We need a mount for the servo that twists an android's upper arm. The servo lies on top, output down, over a gear housing. Datum: the axis of the twist shaft, and the housing's floor.

The housing's two walls are 15 high and stand 30 apart, at y ±15, with an M3 thread in each top at (0, ±20.5). The servo's axis is at (20, 0), and its face must sit 18.0 above the floor. Its case covers x -16 to 29 and y ±12.5, with M3 threads at (6, ±9) and (-10, ±9). A pinion hub of 12 mm reaches up to it; the pinion's far end runs in a bush in the housing's floor, which sets its place.

Two flat leads, each 3.9 x 1.3, come in under the servo from the -x side and turn down into the hollow shaft. Side plates stand at y ±27. Stall torque is 4.9 N m. 120 a year.

The walls are 15 high and the servo wants 18, so the mount is a flat 3 mm plate across them. It is laser-cut from 5052, and every hole is a clearance hole, so it needs only tumbling afterwards.

The same 3 mm make the tunnel for the leads. Stacked, they are 2.6 thick and lie in a slot 8 wide that opens at the -x edge and ends just past the shaft's axis, covered by the servo.

Two screws at y ±20.5 hold the plate, outside the servo's case where a key reaches them. At stall they share 4.9 / 0.041 = 120 N each. Their 3.4 holes leave 0.2 of play all round, so the servo can settle on its pinion before they are tightened.

A 12.6 hole passes the hub. The outline narrows toward that end and stops at y ±26, clear of the side plates.

The part in CadQuery (millimetres):

```python
"""Twist plate. The twist shaft's axis is x = y = 0; z = 0 is the plate's underside, on the walls, 15 above the housing's floor."""

import cadquery as cq

BOTH = (1, -1)
CLEAR = {2: 2.4, 3: 3.4, 4: 4.5, 5: 5.5, 6: 6.6, 8: 9}
SERVO_HOLES = [(9, 14), (9, 30), (-9, 14), (-9, 30)]
ARM_MODULE, ARM_PINION, ARM_WHEEL = 0.8, 20, 30
ARM_CENTRES = ARM_MODULE * (ARM_PINION + ARM_WHEEL) / 2
PINION_HUB_D = 12
TWIST_PLATE_T = 3
TWIST_POST_Y = 20.5
TWIST_PLATE_HOLES = [(ARM_CENTRES - y, x) for x, y in SERVO_HOLES] + [(0, s * TWIST_POST_Y) for s in BOTH]

half = [(-15, 14), (-7, 26), (7, 26), (14, 13), (29, 9)]
outline = half + [(x, -y) for x, y in half[::-1]]

# the slot lets the cable into the shaft
slot = (
    cq.Workplane("XY")
    .box(22, 8, TWIST_PLATE_T, centered=(False, True, False))
    .translate((-20, 0, 0))
    .edges("|Z and >X")
    .fillet(3.9)
)

result = (
    cq.Workplane("XY")
    .polyline(outline)
    .close()
    .extrude(TWIST_PLATE_T)
    .edges("|Z")
    .fillet(3)
    .cut(slot)
    .edges("|Z")
    .edges(cq.selectors.BoxSelector((-16, -5, -1), (-14, 5, TWIST_PLATE_T + 1)))
    .fillet(0.5)
    .faces(">Z")
    .workplane(origin=(0, 0, TWIST_PLATE_T))
    .pushPoints(TWIST_PLATE_HOLES)
    .hole(CLEAR[3])
    .pushPoints([(ARM_CENTRES, 0)])
    .hole(PINION_HUB_D + 0.6)
)
```
